Over the top of a pump motor a 124 mm fan spins at 3,400 rpm, and this part must keep a 12 mm test finger off it, let air in from above and turn that air down along the motor's fins. Heights count from the axes of three radial M5 threads, which sit at 69, 189 and 309° in lugs turned to 151.7 mm diameter: the fan occupies 16 to 38 mm up, its shaft ends at 42 mm, the shield's 137 mm rim lies between 4 and 10 mm down, and nothing may stand higher than 77 mm. It gets knocked in a machine shop with coolant mist about, and 3,000 are made each year.

One drawn cup of 1.2 mm steel does it all without a seam. A blank of about 240 mm for a 153 mm cup is a draw ratio near 1.6, within reach of a single stroke, and the 16 mm outer corner radius helps the sheet flow and the air turn.

The 152 mm bore slips over the lugs with 0.15 mm a side. The mouth ends 7 mm below the screws, level with the shield's rim, and leaves an air slot under 8 mm wide that stops the test finger.

The top is pierced with 7 mm squares at 10.3 mm pitch, which opens about 40% of the field. Grille and screw holes are made after drawing, so they aren't stretched. The grille is raised 1.2 mm, and its outer face is 16 mm from the blades and 54 mm up, well under the 77 mm allowed. The squares stop the test finger, but a thin finger can be pushed through: for 7 mm squares ISO 13857 asks for 15 mm, and a cup 3 mm shallower would be almost 2 mm short.

CAD program (build123d, mm):

```python
"""Fan cover. Its mouth is at z = 0, 7 mm below the screws' axes."""

import math
from build123d import *

CLEAR = {4: 4.5, 5: 5.5, 6: 6.6}
TIES = TIE_R, TIE_COUNT, TIE_ANGLE = 71, 3, 59
COVER_Z, COVER_BORE, COVER_H, COVER_R = 171, 152, 60, 16  # the height keeps the grille's outer face over 15 from the blades (ISO 13857)
COVER_T = 1.2  # stiff enough to be tumbled
COVER_D = COVER_BORE + 2 * COVER_T
GRILLE_D, GRILLE_RISE, GRILLE_FIELD = 108, 1.2, 104
MESH, MESH_PITCH, MESH_FIRST = 7, 10.3, 6.5
COVER_SCREW_Z = 178
COVER_SCREW_ANGLE = TIE_ANGLE + 10


def outline(*corners, plane=Plane.XZ):
    """A closed profile through corners (u, v) or (u, v, radius); by default a half section (r, z)."""
    with BuildSketch(plane) as profile:
        with BuildLine():
            Polyline(*[c[:2] for c in corners], close=True)
        make_face()
        for u, v, radius in (c for c in corners if len(c) == 3):
            fillet(profile.vertices().sort_by_distance((u, v, 0))[0], radius)
    return profile.sketch


def cover_form(inset):
    """All that lies within the cover's outer skin, less inset."""
    r, top, step = COVER_D / 2 - inset, COVER_H - inset, GRILLE_D / 2 - 0.3 * inset
    with BuildPart() as form:
        revolve(outline((0, 0), (r, 0), (r, top, COVER_R - inset), (step + 3, top, 2 + inset), (step, top + GRILLE_RISE, 3 - inset), (0, top + GRILLE_RISE)), Axis.Z)
    return form.part


def grille():
    rows = [way * (MESH_FIRST + k * MESH_PITCH) for way in (-1, 1) for k in range(5)]
    with BuildSketch() as holes:
        with Locations([(x, y) for x in rows for y in rows if MESH_PITCH < math.hypot(x, y) < GRILLE_FIELD / 2]):
            Rectangle(MESH, MESH)
        Circle(GRILLE_FIELD / 2 + 0.3, mode=Mode.INTERSECT)
        fillet(holes.vertices(), 1)
    return holes.sketch.rotate(Axis.Z, COVER_SCREW_ANGLE + 120)  # one bar points at a screw


with BuildPart() as cover:
    add(cover_form(0))
    add(cover_form(COVER_T), mode=Mode.SUBTRACT)
    extrude(grille(), 2 * COVER_H, dir=(0, 0, 1), mode=Mode.SUBTRACT)
    with PolarLocations(COVER_D / 2, TIE_COUNT, COVER_SCREW_ANGLE), Locations(Location((0, 0, COVER_SCREW_Z - COVER_Z), (0, 90, 0))):
        Hole(CLEAR[5] / 2, 3)

result = cover.part
```
